Front and back of a vehicle's weatherproof equipment box are closed by one wall each, so ten are needed a year. Take the middle of the wall's lower edge as datum. The wall lies against the side walls' end flanges, which are flat from 232.5 to 247.8 mm either side of the middle and will be joined to it there. Outside them is a frame band, 1.9 mm away, which laps the lowest 4 mm; that space must also take a bead of sealant. The lower edge rests on the frame. At the top, 395.5 mm up, the wall must offer a level land for a 12 mm foam strip that starts 3 mm in from the box's end. The side walls have such lands, 18 mm wide, which end 232.5 mm from the middle. The lid's load doesn't pass through the box, but rain and disinfectant do strike it.

With no load to carry, the wall only has to keep its shape and resist disinfectant. Stainless 304 at 1.21 mm fits the 1.9 mm space and leaves 0.7 mm for the sealant.

The side walls already bring flanges to the corners, so this wall stays flat at both sides and laps them by 15 mm, enough for a row of spot welds. It is 495.6 mm wide, which keeps it on the flat part of the flanges and off their bends.

Only the upper edge is folded, 18 mm inward with an inside radius of 1.5. After the bend that leaves 15.3 mm flat, starting 2.7 mm in, and the foam strip lies on it from 3 to 15 mm. The fold also stiffens the one edge that nothing else holds. It is 464 mm long, so it fits between the side walls' lands with 0.5 mm to spare at each end. Laser and press brake make it with a single bend.

Welded sheet alone wouldn't keep the rain out. Spot welds let water seep through the side laps, and beside each end of the fold the wall stops 2.7 mm below the foam strip, which leaves a hole 16 mm wide. So polyurethane sealant closes both places once the box is welded. A bead runs along each side edge over the full height of the lap, wiped flush with the wall's outer face so that the 0.7 mm at the frame band stays free. The two corners are filled level with the lands, against tape stuck on from inside, and the foam strip is laid when the sealant has cured.

The part in CadQuery (millimetres):

```python
"""End wall. The origin is the middle of the lower edge, on the outer face; y is up, and z runs into the box."""

import math

import cadquery as cq

CHASSIS_W = 508
RAIL_T = 1.9
INSIDE_W = CHASSIS_W - 2 * RAIL_T
WALL_T, WALL_R, WALL_RIM = 1.21, 1.5, 18
TAB_SHIM = 1.6
BOX_W = INSIDE_W - 2 * TAB_SHIM
BOX_Z = 168
DECK_Z = 570
DECK_T = 3.04
DECK_UNDER = DECK_Z - DECK_T
GASKET_GAP = 3.5
BOX_TOP = DECK_UNDER - GASKET_GAP
BOX_H = BOX_TOP - BOX_Z


def fold(start, end, out, up, t, r, leg):
    """Returns a square flange for the sheet. start to end: where its outer face leaves the flat, running toward out; leg: its height outside."""
    run = cq.Vector(end) - cq.Vector(start)
    normal = cq.Vector(out).cross(cq.Vector(up))
    s = math.sqrt(0.5)
    return (
        cq.Workplane(cq.Plane(origin=start, xDir=out, normal=normal))
        .moveTo(0, 0)
        .threePointArc(((r + t) * s, (r + t) * (1 - s)), (r + t, r + t))
        .lineTo(r + t, leg)
        .lineTo(r, leg)
        .lineTo(r, r + t)
        .threePointArc((r * s, r + t - r * s), (0, t))
        .close()
        .extrude(run.Length)
    )


bend, rim = WALL_R + WALL_T, BOX_W / 2 - WALL_RIM - 0.5

# After welding, sealant closes the side laps and fills the corners beside the fold
wall = (
    cq.Workplane("XY")
    .box(BOX_W - 2 * bend, BOX_H - bend, WALL_T, centered=(True, False, False))
    .union(fold((-rim, BOX_H - bend, 0), (rim, BOX_H - bend, 0), (0, 1, 0), (0, 0, 1), WALL_T, WALL_R, WALL_RIM))
)

result = wall
```
